Between a calibration table's tilting body and the turntable above it, the top bearing needs a cover against dust and dropped screws. The body's top face is the datum: it has a raised ring 200 mm in diameter and 2 mm high to centre the cover, and six M3 threads on a 217 mm circle; a 125 mm shaft flange turns through the middle from 13 to 25 mm up, fixed screw heads beneath reach 14 mm up within 156 mm diameter, the turntable's underside passes at 25 mm, and a block under it sweeps everything beyond 250 mm diameter. Nothing may rub, since slow rates must stay smooth. The table is used indoors and we build 40 a year.

The turntable passes 25 mm above the seat, so the cover stops at 23 mm and leaves a 2 mm gap. Its 127 mm opening leaves 1 mm round the shaft flange. The two gaps keep out screws and most dust without touching anything.

I turn it from 6061-T6 tube, since the middle is open anyway, and anodise it. The top is 3 mm thick, with its underside 20 mm up, 6 mm clear of the screw heads. The side wall is 208 mm outside and about 4 mm thick.

The 200.1 mm bore drops over the body's raised ring, so the opening is centred without measuring.

A 3 mm flange, 225 mm across, takes six M3 cap screws. Their heads stand outside the side wall with 1.7 mm to spare, and the flange stays well inside the path of the block.

The model, in OpenSCAD:

```openscad
// Upper cover. z is measured from the tilt axis, 45 mm below the body's top face, on which the cover sits.

$fn = 96;

SLIP = 0.1;
HOUSING_TOP = 45;
SKIRT_D = 225;
UPPER_D = 208;
UPPER_TOP = 68;
UPPER_T = 3;
UPPER_PCD = 217;
UPPER_REGISTER = 200;
SPINDLE_FLANGE_D = 125;
CLEAR = 3.4;  // M3
edge = 0.5;   // chamfer of the outside corners
eps = 0.01;

// A turned section, anticlockwise, as (radius, z).
module upper_section() {
    register = (UPPER_REGISTER + SLIP) / 2;
    skirt = SKIRT_D / 2;
    wall = UPPER_D / 2;
    bore = (SPINDLE_FLANGE_D + 2) / 2;
    flange_top = HOUSING_TOP + UPPER_T;
    ceiling = UPPER_TOP - UPPER_T;

    polygon([
        [register, HOUSING_TOP + edge], [register + edge, HOUSING_TOP],
        [skirt - edge, HOUSING_TOP], [skirt, HOUSING_TOP + edge],
        [skirt, flange_top - edge], [skirt - edge, flange_top],
        [wall, flange_top],
        [wall, UPPER_TOP - edge], [wall - edge, UPPER_TOP],
        [bore + edge, UPPER_TOP], [bore, UPPER_TOP - edge],
        [bore, ceiling + edge], [bore + edge, ceiling],
        [register, ceiling]
    ]);
}

module upper_holes() {
    for (k = [0:5])
        rotate([0, 0, 30 + k * 60])
            translate([UPPER_PCD / 2, 0, HOUSING_TOP - eps])
                cylinder(d = CLEAR, h = UPPER_T + 2 * eps);
}

difference() {
    rotate_extrude($fn = 360) upper_section();
    upper_holes();
}
```
